Slurry at 500 bar has to get from a junction block down to a replaceable nozzle, and the nozzle must come off easily at the work site.

- Upper end: port M16 x 1.5 to ISO 6149, at least 13 mm deep, with an O-ring in a seat 18.2 mm across at its mouth.
- Lower end: a retainer with an inside thread M16 x 1.5, 13.5 mm deep. It pulls the nozzle's flat head, 14.3 mm across, up against this part, 12.5 mm below the shoulder. An O-ring of 7 x 2 seals there.
- The block's way is 6 mm.
- A second spanner must hold this part while the retainer is undone.
- Distance from block to retainer: 30 to 40 mm.
- Needed: 200 a year.

Everything lies on one axis, so this is a turned part, in 316 for the wet slurry.

Both ends are M16 x 1.5 studs, 12.5 mm long. Pressure on the upper ring seat pushes with about 12.4 kN, and the 13.8 mm neck, bored 6 mm, carries that at 103 MPa. The body is 21 mm across, which covers the seat's 18.2 mm mouth.

The lower stud's tip is the seal face. A recess of 11 x 1.55 mm takes the O-ring, shallower than its 2 mm cord, so the nozzle squeezes it. Its rim is 1.5 mm thick and, unless the retainer's thread backs it, sees 50 x (14² + 11²) / (14² - 11²) = 211 MPa: to be tested.

The body is 33 mm long, with two flats of 19 mm across cut over 12 mm of its length. A spanner there keeps the joint to the block tight when the nozzle is changed.

CAD program (OpenSCAD, mm):

```openscad
// Nozzle holder.

$fn = 96;

PORT_D = 16;
STUD_L = 12.5;
NECK_D = 13.8;
NECK_L = 2.6;
// the slurry's way and the spanner flats
WAY_D = 6;
HOLDER_D = 21;
HOLDER_L = 33;
HOLDER_AF = 19;
HOLDER_FLATS = [13, 25];
NOZZLE_RING = [11, 1.55];  // recess of the O-ring on the nozzle's head: diameter, depth
eps = 0.01;

// A threaded end that stands on the shoulder at z = 0, with its tip up.
module stud(d = PORT_D, length = STUD_L, neck = NECK_D, relief = NECK_L) {
    rotate_extrude()
        polygon([
            [0, -eps],
            [neck / 2, -eps],
            [neck / 2, relief],
            [d / 2, relief],
            [d / 2, length - 1],
            [d / 2 - 1, length],
            [0, length]
        ]);
}

module spanner_flats(across, z0, z1) {
    for (k = [1, -1])
        translate([0, k * (across / 2 + 5), (z0 + z1) / 2])
            cube([60, 10, z1 - z0], center = true);
}

difference() {
    union() {
        cylinder(d = HOLDER_D, h = HOLDER_L);
        translate([0, 0, HOLDER_L]) stud();
        mirror([0, 0, 1]) stud();
    }

    translate([0, 0, -STUD_L - 1])
        cylinder(d = WAY_D, h = HOLDER_L + 2 * STUD_L + 2);

    spanner_flats(HOLDER_AF, HOLDER_FLATS[0], HOLDER_FLATS[1]);

    translate([0, 0, -STUD_L - eps])
        cylinder(d = NOZZLE_RING[0], h = NOZZLE_RING[1] + eps);
}
```
